A springy 2.6 mm plastic shin cover is slit down the back. Close the slit, frame its charging window, and finish flush. By hand, removable, splashproof; 1,500 a year.

z is height above the floor, x rearward from the shin axis. Outer surface: x = c + s, y = v(h − s·tan k), with s = u(r − c) and |u|ⁿ + |v|ⁿ = 1. Rows (z,r,h,c,k°,n), smooth between: (100,32,31,3,0,2.2) (150,33,31.5,4,0,2.2) (200,34,32.5,5,0,2.2) (250,36,35,8,2,2.3) (290,41,38,12,4,2.5) (315,46,40,14,6,2.7) (340,53,42,17,8,2.9).

The slit is 3 mm wide, from z = 103 to the window: 46 × 74 mm, corners 14, centred at z = 293. A rebate 1.3 mm deep follows both, 26.3 mm wide along the slit and 2.15 mm round the window. Slots 8.3 mm high run from y = ±6.85 to ±9.55 at z = 116, 152, 188 and 224. Keep 38 × 60 mm of window clear. Above the window the slit runs on, 1.2 mm wide, to the cover's upper edge; a separate clip ties it there.

The strip must bend into place by hand and grip a springy cover, so it is moulded in TPU, without screws.

A 1.3 mm skin follows the cover's surface and fills the rebate flush: 26 mm wide along the slit and 2 mm beyond the window. A 2.7 mm spine fills the slit itself and lines up both edges.

Eight hooks, each 2.4 × 8 mm, go through the slots. When the cover springs open, its edges pull outward and press on the hooks' inner sides. The barbs point that way, toward the slit, so the pull holds them in. They catch 0.6 mm behind the wall, little enough for the soft hooks to squeeze through.

Round the window a frame passes through the wall and snaps behind it with the same 0.6 mm barb. Its inner edge lies 2.5 mm inside the window's and leaves 41 × 69 mm open for charging.

CAD program (build123d, mm):

```python
"""Closure strip. Its hooks go through slots in both edges of the cover, and its frame snaps into the charging window."""

from functools import cache
from math import cos, radians, sin, tan
from build123d import *

COVER_ROWS = [(100, -31, 32, 31, 3, 0, 2.2, 2.2), (150, -31, 33, 31.5, 4, 0, 2.2, 2.2), (200, -31, 34, 32.5, 5, 0, 2.3, 2.2), (250, -32, 36, 35, 8, 2, 2.4, 2.3), (290, -34, 41, 38, 12, 4, 2.6, 2.5),
              (315, -36, 46, 40, 14, 6, 2.8, 2.7), (340, -37, 53, 42, 17, 8, 2.9, 2.9), (368, -39, 57, 43, 18, 10, 3, 3), (390, -40, 60, 43, 14, 12, 3, 3), (410, -40, 62, 43, 6, 13, 3, 3),
              (426, -41, 63, 43, -1, 15, 3, 3), (440, -43, 63, 43, -4, 17, 3, 3), (452, -45, 63, 43, -1, 19, 3, 3), (464, -47, 63, 43, 8, 23, 3.1, 3), (476, -48, 63, 43, 18, 30, 3.3, 3),
              (488, -48, 63, 43, 20, 33, 3.4, 3), (499, -48, 62, 43, 14, 28, 3.4, 3), (506, -46, 60, 41, 4, 17, 3.3, 3), (516, -41, 56, 35, -4, 12, 3.2, 3)]
COVER_BOTTOM, COVER_TOP, COVER_WALL = 103, 511, 2.6
STRIP_HALF, LAP, BARB, BARB_THICK, SNAP_PLAY = 11, 2, 0.6, 1.2, 0.15  # closure strip down the back
STRIP_SPINE, STRIP_HOOKS = 1.5, [(7, z) for z in (116, 152, 188, 224)]  # y and z of the hooks that tie the cover's edges together
WINDOW_Z, WINDOW_SIZE, WINDOW_R, WINDOW_RIM = 293, (46, 74), 14, 2.5  # charging window
CLIP_HOOK = (2.4, 8)


def blend(rows, at):
    """The row at this value of the first column, on curves that pass through the rows and never overshoot them."""
    k = max(0, min(sum(row[0] <= at for row in rows) - 1, len(rows) - 2))
    step = rows[k + 1][0] - rows[k][0]
    t = (at - rows[k][0]) / step

    def slope(j, column):
        p, q = ((rows[i + 1][column] - rows[i][column]) / (rows[i + 1][0] - rows[i][0]) for i in (max(j - 1, 0), min(j, len(rows) - 2)))
        return 2 * p * q / (p + q) if p * q > 0 else 0

    return [(1 + 2 * t) * (1 - t) ** 2 * rows[k][c] + t * t * (3 - 2 * t) * rows[k + 1][c] + step * t * (1 - t) * ((1 - t) * slope(k, c) - t * slope(k + 1, c)) for c in range(1, len(rows[0]))]


def steps(start, end, count):
    return [start + (end - start) * k / count for k in range(count + 1)]


def oval(angle, fullness):
    """A point of the unit oval: fullness 2 is a circle, 4 nearly a square."""
    u, v = cos(radians(angle)), sin(radians(angle))
    size = (abs(u) ** fullness + abs(v) ** fullness) ** (1 / fullness)
    return u / size, v / size


def inset(rings, wall, more=lambda point: 0):
    """Rings of points, moved a wall's thickness into their body, and further by more(point). The first and the last stay flat."""
    moved = []
    for j, ring in enumerate(rings):
        before, after = rings[max(j - 1, 0)], rings[min(j + 1, len(rings) - 1)]
        moved.append([p - (ring[(i + 1) % len(ring)] - ring[i - 1]).cross(after[i] - before[i]).normalized() * (wall + more(p)) for i, p in enumerate(ring)])
    for j in (0, -1):
        third = len(rings[j]) // 3
        square = (rings[j][third] - rings[j][0]).cross(rings[j][-third] - rings[j][0]).normalized()
        level = sum(p.dot(square) for p in moved[j]) / len(moved[j])
        moved[j] = [p + square * (level - p.dot(square)) for p in moved[j]]
    return moved


def skin(rings, creased=False):
    """A solid lofted through rings of points; if creased, with an edge through the first and the middle point of each."""
    def outline(ring):
        half = len(ring) // 2
        if creased:
            return Wire([Edge.make_spline(side, parameters=list(range(half + 1))) for side in (ring[:half + 1], ring[half:] + ring[:1])])
        return Wire([Edge.make_spline(ring, periodic=True, parameters=list(range(len(ring) + 1)))])

    return Solid.make_loft([outline(ring) for ring in rings])


def block(x, y, z):
    """A box between two values on each axis."""
    return Solid.make_box(*(abs(b - a) for a, b in (x, y, z)), Plane((min(x), min(y), min(z))))


def layer(z0, z1):
    return block((-300, 300), (-300, 300), (z0, z1))


@cache
def cover_body(wall=0.0):
    """The shin cover as a solid, less a wall. A crease runs down each side, and the wall behind it leans in."""
    rings = []
    for z in [*range(100, 260, 20), *range(260, 400, 14), *range(400, 490, 9), *steps(490, COVER_ROWS[-1][0], 5)]:
        front, rear, half, crease, kink, full_front, full_rear = blend(COVER_ROWS, z)
        back = [(u * (rear - crease), v) for u, v in (oval(a, full_rear) for a in range(-90, 90, 12))]
        rings.append([*(Vector(crease + x, v * (half - x * tan(radians(kink))), z) for x, v in back),
                      *(Vector(crease + u * (crease - front), v * half, z) for u, v in (oval(a, full_front) for a in range(90, 270, 12)))])
    return skin(inset(rings, wall), creased=True)


def strip_prism(grow, half=STRIP_HALF):
    """The opening for the closure strip and the charging window, drawn out to the rear."""
    with BuildSketch(Plane.YZ.offset(10)) as outline:
        with Locations((0, WINDOW_Z)):
            RectangleRounded(WINDOW_SIZE[0] + 2 * grow, WINDOW_SIZE[1] + 2 * grow, WINDOW_R + grow)
            Rectangle(2 * (half + grow), WINDOW_Z, align=(Align.CENTER, Align.MAX))
    return Solid.extrude(outline.sketch.face(), (60, 0, 0))


def rear_prism(z, size, corner, grow=0.0):
    with BuildSketch(Plane.YZ.offset(10)) as outline:
        with Locations((0, z)):
            RectangleRounded(size[0] + 2 * grow, size[1] + 2 * grow, corner + grow)
    return Solid.extrude(outline.sketch.face(), (60, 0, 0))


def hook_prisms(places, grow=0.0, barb=0.0):
    """A pair of hooks, or their slots, at each y and z."""
    high = CLIP_HOOK[1] / 2 + grow
    return [block((10, 70), (side * (y - grow - barb), side * (y + CLIP_HOOK[0] + grow)), (z - high, z + high)) for y, z in places for side in (-1, 1)]


def barbed_hooks(places):
    return [stem + (barb & cover_body(COVER_WALL + SNAP_PLAY)) for stem, barb in zip(hook_prisms(places), hook_prisms(places, barb=BARB + SNAP_PLAY))]


window_barb = rear_prism(WINDOW_Z, WINDOW_SIZE, WINDOW_R, BARB) & cover_body(COVER_WALL + SNAP_PLAY)
with BuildPart() as strip:
    add(strip_prism(LAP) & layer(COVER_BOTTOM, COVER_TOP))
    add(cover_body(), mode=Mode.INTERSECT)
    add(cover_body(COVER_WALL + BARB_THICK), mode=Mode.SUBTRACT)
    add((cover_body(COVER_WALL / 2) - strip_prism(-SNAP_PLAY, STRIP_SPINE) - window_barb).cut(*barbed_hooks(STRIP_HOOKS)), mode=Mode.SUBTRACT)
    add(cover_body(COVER_WALL) & block((10, 70), (-STRIP_SPINE, STRIP_SPINE), (0, WINDOW_Z - WINDOW_SIZE[1] / 2 - LAP)), mode=Mode.SUBTRACT)
    add(rear_prism(WINDOW_Z, WINDOW_SIZE, WINDOW_R, -WINDOW_RIM), mode=Mode.SUBTRACT)

result = strip.part
```
